A 3-tonne hand chain hoist needs the ring in its brake that turns with the drive shaft while lifting and is caught by two pawls when the chain is let go, before the hook has sunk 0.2 mm (one shaft turn moves the hook 3.36 mm). Measured from its axis, it takes a pressed-in bronze bush of 30.05 mm outside diameter, carries a bonded friction facing of 31 to 64 mm diameter on each side, and meets two 5 mm thick pawls, 180 degrees apart, whose edges reach in to a radius of 35.5 mm and whose eyes leave a radius of 41 mm free. It holds up to 26 N m, at 160% of the rated load, while being squeezed with an estimated 3 kN; it works dry under a cover in dusty, damp sheds, and 3,000 are needed a year.

The ring has to catch early, so it has 24 teeth. One tooth is 15 degrees, in which the hook sinks 3.36 x 15 / 360 = 0.14 mm. The number is even, so both opposed pawls seat together.

The roots lie at a radius of 35 mm, 3 mm outside the facings, so the pawls can't scrape them. The tips at 39 mm pass the pawls' eyes with 2 mm to spare. Each tooth has a radial face for the pawl and a long slope behind it, over which the pawl rides when lifting.

If one pawl takes everything, it presses with 26 N m / 37 mm = 700 N on 3.5 x 4.7 mm, about 43 MPa. Strength is easy; wear from constant clicking is not, so the C45 is hardened to 45 HRC.

The outline is laser-cut from 5 mm sheet. After hardening, the faces are ground to 4.7 mm, because the facings need flat, parallel seats. The 30 mm bore grips the bush.

The model, in CadQuery:

```python
"""Ratchet."""

from math import cos, radians, sin
import cadquery as cq

SEAT_D = 30
RATCHET_T = 4.7
RATCHET_TEETH, RATCHET_ROOT, RATCHET_TIP = 24, 35, 39


def radial(radius, angle):
    return radius * cos(radians(angle)), radius * sin(radians(angle))


tooth = [(RATCHET_TIP, -1.5), (RATCHET_TIP, 0), (RATCHET_ROOT, 0)]
ratchet = (
    cq.Workplane("XY")
    .polyline([radial(r, a + k * 360 / RATCHET_TEETH) for k in range(RATCHET_TEETH) for r, a in tooth])
    .close()
    .extrude(RATCHET_T)
    .faces(">Z")
    .workplane()
    .hole(SEAT_D)
)

result = ratchet
```
